- Links a strain wave gear's turning ring to the output flange of a small robot joint, and clamps the output bearing's inner ring.
- Datum: the rear face of that inner ring; the flange lies in front.
- Bearing: 40 × 65 × 10 mm, its inner ring 51 mm across. The flange fills the front 2.8 mm of its bore. The outer ring stands still and is flush at the rear.
- Flange: six M4 screws of class 12.9 on a 31 mm circle, reaching the datum plane, and a 3 mm dowel at 30°, midway between two screws.
- Gear ring: seats 6.5 mm behind the datum. It is 60 mm across, with a 47.99 mm pilot 2 mm long and twelve M3 screws on a 54 mm circle.
- A fixed wall of 61 mm bore surrounds the space behind the bearing.
- A cable tube, 10.5 mm across, passes through the middle.
- Peak torque: 50 N·m, both ways. Up to 100 N·m tilts the bearing. Grease.
- 3,000 a year.

The gear needs its ring true to the bearing, and short threads must hold strong screws, so I turn this from 7075-T6.

A 40 mm journal fills 7 mm of the bearing's bore. It stops 0.2 mm short of the flange, so the M4 screws clamp the bearing ring and not the two parts on each other. A shoulder 50 mm across and only 0.5 mm high bears on the inner ring. Behind it the hub widens to 59 mm, clear of the fixed outer ring by that 0.5 mm and of the wall by 1 mm.

The rear face has a 48 mm recess, 2.5 mm deep, for the gear's pilot, and twelve M3 threads. At 50 N·m each M3 screw takes 50 / 0.027 / 12 = 154 N sideways, which friction holds easily. Tilting pulls the worst M4 screw with 4 × 100 / (6 × 0.031) = 2.2 kN, a third of its preload. A 19 mm bore clears the cable tube.

CAD program (OpenSCAD, mm):

```openscad
// Output hub 17. z points to the rear; the datum, the rear face of the bearing's inner ring, lies at z = 15.5.

$fn = 96;
eps = 0.01;

DOWEL_PRESS = 0.02;
LEAD_IN = 0.4;
SPLINE_SCREWS = 12;

// J4 to J6
screw = 3;
roller_bore = 40;
roller_w = 10;
roller_z = 5.5;
neck_d = 50;
bay_d = 61;
hub_screw = 4;
hub_circle = 31;
spline_z = 22;
spline_circle = 54;
spline_pilot = 48;

hub_z = roller_z + 3;
shoulder_z = roller_z + roller_w;
floor_z = spline_z - 2.5;
hub_bore = hub_circle - 3 * hub_screw;
hub_d = bay_d - 2;

pin_d = screw - DOWEL_PRESS;
pin_depth = 6 + 1;

// Places on a bolt circle.
module around(circle, angles, z) {
    for (angle = angles)
        rotate([0, 0, angle])
            translate([circle / 2, 0, z])
                children();
}

// Turned steps, with a lead-in on every proud corner.
module half_section() {
    polygon([
        // outside
        [roller_bore / 2 - LEAD_IN, hub_z],
        [roller_bore / 2, hub_z + LEAD_IN],
        [roller_bore / 2, shoulder_z],
        [neck_d / 2, shoulder_z],
        [neck_d / 2, shoulder_z + 0.5],
        [hub_d / 2 - LEAD_IN, shoulder_z + 0.5],
        [hub_d / 2, shoulder_z + 0.5 + LEAD_IN],
        [hub_d / 2, spline_z - LEAD_IN],
        [hub_d / 2 - LEAD_IN, spline_z],
        // inside
        [spline_pilot / 2 + LEAD_IN, spline_z],
        [spline_pilot / 2, spline_z - LEAD_IN],
        [spline_pilot / 2, floor_z],
        [hub_bore / 2 + LEAD_IN, floor_z],
        [hub_bore / 2, floor_z - LEAD_IN],
        [hub_bore / 2, hub_z + LEAD_IN],
        [hub_bore / 2 + LEAD_IN, hub_z]
    ]);
}

// A blind reamed hole that runs up from z = 0, with the drill's tip.
module dowel_hole(d, depth) {
    translate([0, 0, -eps])
        cylinder(d = d, h = depth + 2 * eps);
    translate([0, 0, depth])
        cylinder(d1 = d, d2 = 0, h = 0.3 * d);
}

// Carries the output bearing and the rigid ring of the gear.
module output_hub() {
    difference() {
        rotate_extrude()
            half_section();

        // Screws of the gear's rigid ring
        around(spline_circle, [for (k = [0 : SPLINE_SCREWS - 1]) (k + 0.5) * 360 / SPLINE_SCREWS], shoulder_z)
            cylinder(d = screw, h = spline_z - shoulder_z + eps);

        // Screws of the output flange
        around(hub_circle, [0 : 60 : 300], hub_z - eps)
            cylinder(d = hub_screw, h = floor_z - hub_z + 2 * eps);

        // The dowel between output flange and hub lies midway between two screws.
        around(hub_circle, [30], hub_z)
            dowel_hole(pin_d, pin_depth);
    }
}

output_hub();
```
